- Holds a drone's motor unit down on its arm, and carries a spray fork underneath.
- Datum: the arm's axis, at the strap's middle.
- Arm: 40 mm tube with a 4.2 mm hole in its underside, on the centre line.
- Above: bosses of the motor unit with M4 threads at 26 mm each side; their faces end 1 mm above the axis.
- Below: the fork's mounting plate, top face 34.5 mm under the axis, held by one M4 screw from below on the centre line. The screw's tip should reach the hole in the tube.
- On one side, another support stands 10.5 mm from the strap's middle along the arm.
- Two straps share a lift of 152 N and the fork's shaking.
- Spray and washing.
- 7,200 a year.

One piece has to pull up on the tube and offer a foot for the fork. With 7,200 a year, a small die-casting in A380 does both, and needs only two drilled holes and one thread.

The band is 12 mm wide, which clears the support beside it, and 3.5 mm thick round the tube. Its ears are 6.5 mm thick because the screws bend them. Their faces stop 1 mm below the axis. With the bosses 1 mm above it, 2 mm of gap remain, so tightening grips the tube. Lift is only 76 N a strap, 38 N a screw; the clamping force is the larger load.

A round boss runs 14.5 mm down from the tube to the fork's plate and is tapped right through. That lets the fork's screw reach the hole in the tube, where its tip keeps the motor unit from turning on the arm.

The part in build123d (millimetres):

```python
"""Strap."""

from collections import namedtuple
from math import radians, tan
from build123d import *

X = Vector(1, 0, 0)
Z = Vector(0, 0, 1)
SIDES = (1, -1)
ON_BASE = (Align.CENTER, Align.CENTER, Align.MIN)
PITCH = {3: 0.5, 4: 0.7, 5: 0.8, 6: 1, 10: 1}  # ISO 261: coarse threads, and M10 x 1
CLEAR = {3: 3.4, 4: 4.5, 5: 5.5, 6: 6.6}  # ISO 273 medium clearance holes
CAST_DRAFT = 2
Drilled = namedtuple("Drilled", "at along d depth kind", defaults=["plain"])
ARM_D = 40
HOLDER_HALF = 31
BOSS_Y = 26
BOSS_D = 9
STRAP_W, STRAP_T, STRAP_EAR, STRAP_SPLIT, STRAP_FOOT = 12, 3.5, 6.5, 1, -34.5


def facing(at, direction, x_dir=None):
    """The place at a point whose z axis looks along direction."""
    return Plane(Vector(at), x_dir=x_dir, z_dir=Vector(direction)).location


def outline(points, plane=Plane.XY, radius=0):
    anticlockwise = sum(a[0] * b[1] - a[1] * b[0] for a, b in zip(points, [*points[1:], points[0]])) > 0
    with BuildSketch(plane) as sketch:
        Polygon(*(points if anticlockwise else points[::-1]), align=None)
        if radius:
            fillet(sketch.vertices(), radius)
    return sketch.sketch


def pad(x, y, z, radius=0):
    """A level rectangle between two x and two y at height z."""
    return outline([(x[0], y[0]), (x[1], y[0]), (x[1], y[1]), (x[0], y[1])], Plane.XY.offset(z), radius)


def peg(at, direction, d, length, draft=0, mode=Mode.ADD):
    """A round boss, pin or bore that narrows by its draft."""
    with Locations(facing(at, direction)):
        if draft:
            Cone(d / 2, d / 2 - length * tan(radians(draft)), length, align=ON_BASE, mode=mode)
        else:
            Cylinder(d / 2, length, align=ON_BASE, mode=mode)


def drill(holes):
    for hole in holes:
        peg(hole.at, hole.along, hole.d, hole.depth, mode=Mode.SUBTRACT)
        if hole.kind.startswith("blind"):
            pitch = PITCH[hole.d] if hole.kind == "blind tap" else 0
            core, depth = hole.d - pitch, hole.depth + 2 * pitch
            peg(hole.at, hole.along, core, depth, mode=Mode.SUBTRACT)
            with Locations(facing(Vector(hole.at) + Vector(hole.along) * depth, hole.along)):
                Cone(core / 2, 0, 0.3 * core, align=ON_BASE, mode=Mode.SUBTRACT)


STRAP_HOLES = [*(Drilled((0, s * BOSS_Y, -STRAP_SPLIT), -Z, CLEAR[4], STRAP_EAR) for s in SIDES), Drilled((0, 0, STRAP_FOOT), Z, 4, -STRAP_FOOT - ARM_D / 2 + 0.5, "tap")]
holes = STRAP_HOLES

with BuildPart() as part:
    extrude(pad((-STRAP_W / 2, STRAP_W / 2), (-HOLDER_HALF, HOLDER_HALF), -STRAP_SPLIT), -ARM_D, taper=CAST_DRAFT)
    peg((-STRAP_W, 0, 0), X, ARM_D + 2 * STRAP_T, 2 * STRAP_W, mode=Mode.INTERSECT)
    extrude(pad((-STRAP_W / 2, STRAP_W / 2), (-HOLDER_HALF, HOLDER_HALF), -STRAP_SPLIT, 5), -STRAP_EAR, taper=CAST_DRAFT)
    peg((0, 0, -ARM_D / 2 + 1), -Z, BOSS_D - 0.2, -STRAP_FOOT - ARM_D / 2 + 1, CAST_DRAFT)
    peg((-STRAP_W, 0, 0), X, ARM_D, 2 * STRAP_W, mode=Mode.SUBTRACT)
    drill(holes)

result = part.part
```
